Eight M5 screws fasten the thin steel cup of a strain wave gear to its output hub. Their heads need something to bear on that spreads the force over the cup's boss.

From the boss's inner face, on the gear's axis:
- The boss is 32 mm across with a 16 mm bore. Outside 32 mm the cup's floor flexes twice in every motor turn and must not be touched.
- Screws stand on a 24 mm circle, have heads 8.5 mm across and 5 mm high, and are tightened to 9 N m.
- A 15 mm tube runs through the middle.
- The turning wave generator begins 11.5 mm away.
- The joint transmits 80 N m by friction.
- Everything runs in grease. 500 are needed a year.

Friction carries the torque, so the clamping force has to reach the whole boss. Eight screws at about 9 kN give 72 kN x 0.15 x 12 mm = 130 N m against 80.

Ordinary M5 washers, 10 mm wide, do not fit: the screws stand 9.2 mm apart. One ring with eight 5.5 mm holes serves them all. Under a head the pressure is about 9,000 / 33 = 270 MPa, which asks for 42CrMo4 in the strength in which it is sold.

The ring is 33 mm outside so that it backs the heads, which reach 32.5 mm. A 0.5 mm chamfer on the boss side would cut the contact back to 32 mm, which leaves the flexing floor free only if the ring sits dead centre. Nothing but the screws centres it, and they have 0.25 mm of play all round in their holes: the ring could reach 0.25 mm onto the floor. So this chamfer is 1 mm; the contact ends at 31 mm, and 15.5 + 0.25 = 15.75 mm stays within the boss's radius of 16 mm. At 2.5 mm thick, with the heads on top, it leaves 4 mm to the wave generator. It is turned, drilled and blackened.

The model, in CadQuery:

```python
"""Cup washer."""

import cadquery as cq

BREAK = 0.3
CLEARANCE = {2: 2.4, 2.5: 2.9, 3: 3.4, 5: 5.5}

BOSS_D = 32
BOSS_BORE = 16
CUP_SCREWS_D = 24
CUP_SCREWS_COUNT = 8
WASHER = 2.5
WASHER_RELIEF = 1  # chamfer toward the boss: keeps the ring off the flexing floor, even 0.25 off centre

washer = (
    cq.Workplane("XY")
    .circle((BOSS_D + 1) / 2)
    .circle(BOSS_BORE / 2)
    .extrude(WASHER)
)
washer = washer.faces(">Z").edges().chamfer(BREAK)
washer = washer.faces("<Z").edges(cq.selectors.RadiusNthSelector(0)).chamfer(BREAK)
washer = washer.faces("<Z").edges(cq.selectors.RadiusNthSelector(-1)).chamfer(WASHER_RELIEF)
washer = (
    washer.faces(">Z")
    .workplane(origin=(0, 0, WASHER))
    .polarArray(CUP_SCREWS_D / 2, 0, 360, CUP_SCREWS_COUNT)
    .hole(CLEARANCE[5])
)

result = washer
```
